Two of these go into every sideboard, 6,000 a year, one at each end of the top. Each fills the 25 mm between a 15 mm MDF top panel and the upper edge of the cabinet's side, and ties the two together.

Measure from the rear face of the strip along the top's front edge, and inwards from the cabinet's end.

- The panel's rear edge is at 361 mm.
- 6 × 50 mm dowels, 12 mm deep in the panel, run down into the side at 102.5 and 258.5 mm.
- Bolts from the side, with threads 4 mm across and 10 mm long, screw up into this part at 70.5 and 290.5 mm.
- All four lie 7.5 mm from the end.
- When two people lift the cabinet by its top, each end holds up to 270 N.
- The outer face shows and is finished with the panel.

One shape can serve both ends, because the dowels and bolts lie symmetrically about the middle of the 361 mm length. Turned half round, the right-hand strip becomes the left-hand one.

I use 25 mm MDF, the panel's own material, so that the joint can be sanded flush and lacquered over. The strip is 36 mm wide. That gives 36 × 361 = 13,000 mm² of glue face, and 270 N loads it with only 0.02 N/mm².

The dowel holes pass right through: 12 mm of dowel sits in the panel, 25 mm here and 13 mm in the side. The bolts get blind pilots, 3 mm across and 12 mm deep, for their 10 mm threads.

Only the lower outer edge is rounded, by 1 mm, since it is the one edge in view with the door shut, along the joint with the side. The piece is sawn, then bored and rounded on the router.

The part in CadQuery (millimetres):

```python
"""Cross strip, as it lies at the right-hand end.

The origin is the middle of the underside, with Z up. The cabinet's end is at x = 18,
and the rear face of the front strip at y = -180.5.
"""

import cadquery as cq

DEPTH = 400
BOARD = 15
TOP_T = 40
THIN = 3
EDGE_R = 1
STRIP_T, STRIP_W = TOP_T - BOARD, 36
CARCASS_D = DEPTH - THIN
CROSS_Y = (STRIP_W - THIN) / 2
CROSS_L = CARCASS_D - STRIP_W
CROSS_OFFSET = (STRIP_W - BOARD) / 2
SYSTEM = 32
DOWEL_D = 6
PILOT_4 = 3
PILOT_DEPTH = 12
FIX_Y = (CROSS_Y - 110, CROSS_Y + 110)
DOWEL_Y = (FIX_Y[0] + SYSTEM, FIX_Y[1] - SYSTEM)


def bore(points, d, depth):
    """Cylinders to cut away as holes, running up from points on the underside."""
    return cq.Workplane("XY").pushPoints(points).circle(d / 2).extrude(depth)


strip = (
    cq.Workplane("XY")
    .box(STRIP_W, CROSS_L, STRIP_T, centered=(True, True, False))
    .edges(">X and <Z")
    .fillet(EDGE_R)
    .cut(bore([(CROSS_OFFSET, y - CROSS_Y) for y in FIX_Y], PILOT_4, PILOT_DEPTH))
    .cut(bore([(CROSS_OFFSET, y - CROSS_Y) for y in DOWEL_Y], DOWEL_D, STRIP_T))
)

result = strip
```
